Three planet gears sit on upright pins in a gear case, and something must keep them and their washers from climbing off. Datum: the plane of the pins' upper ends.

1. The pins are 20 mm in diameter, at radius 54 and 120° apart. Each has an M8 thread in its end.
2. Round each pin lies a thrust washer of 35 mm outside diameter, its face level with the pin's end. It needs a flat backing over its whole face.
3. A sun gear of 30 mm diameter turns in the middle, and a 50 mm shaft begins 16 mm above the datum.
4. The case is 176 mm in bore, and its ceiling is 21 mm above the datum.
5. The part turns with the pins at up to 375 rpm, in grease; 200 a year.

A flat ring on top of all three pins holds every washer at once. The washers cover radii from 36.5 to 71.5 mm. An outside diameter of 148 mm and a bore of 64 mm take the ring from 32 to 74 mm, so each washer is backed completely, and the sun gear turns freely in the middle.

Three 9 mm holes pass the M8 screws. That clearance spares any exact hole positions, but it also means that the ring shouldn't be counted on to support the pins sideways; they have to carry their load from below.

At 7.94 mm of thickness plus 8 mm of screw head, the stack ends 5 mm under the ceiling. The heads also stay well outside the 50 mm shaft.

With no fits to hold, S235 plate cut by laser is enough. Tumbling takes off the burrs, which would otherwise get into the grease, and the ring is blackened.

The model, in CadQuery:

```python
"""Carrier ring."""

import cadquery as cq

CLEAR = {6: 6.6, 8: 9, 10: 11}  # ISO 273, medium
GEAR_MODULE = 1.5
SUN_TEETH = 18
PLANET_TEETH = 54
PLANETS = 3
ORBIT = GEAR_MODULE * (SUN_TEETH + PLANET_TEETH) / 2
CARRIER_D = 148
CARRIER_RING_T = 7.94
CARRIER_RING_BORE = 64

result = (
    cq.Workplane("XY")
    .circle(CARRIER_D / 2)
    .circle(CARRIER_RING_BORE / 2)
    .polarArray(ORBIT, 0, 360, PLANETS)
    .circle(CLEAR[8] / 2)
    .extrude(CARRIER_RING_T)
)
```
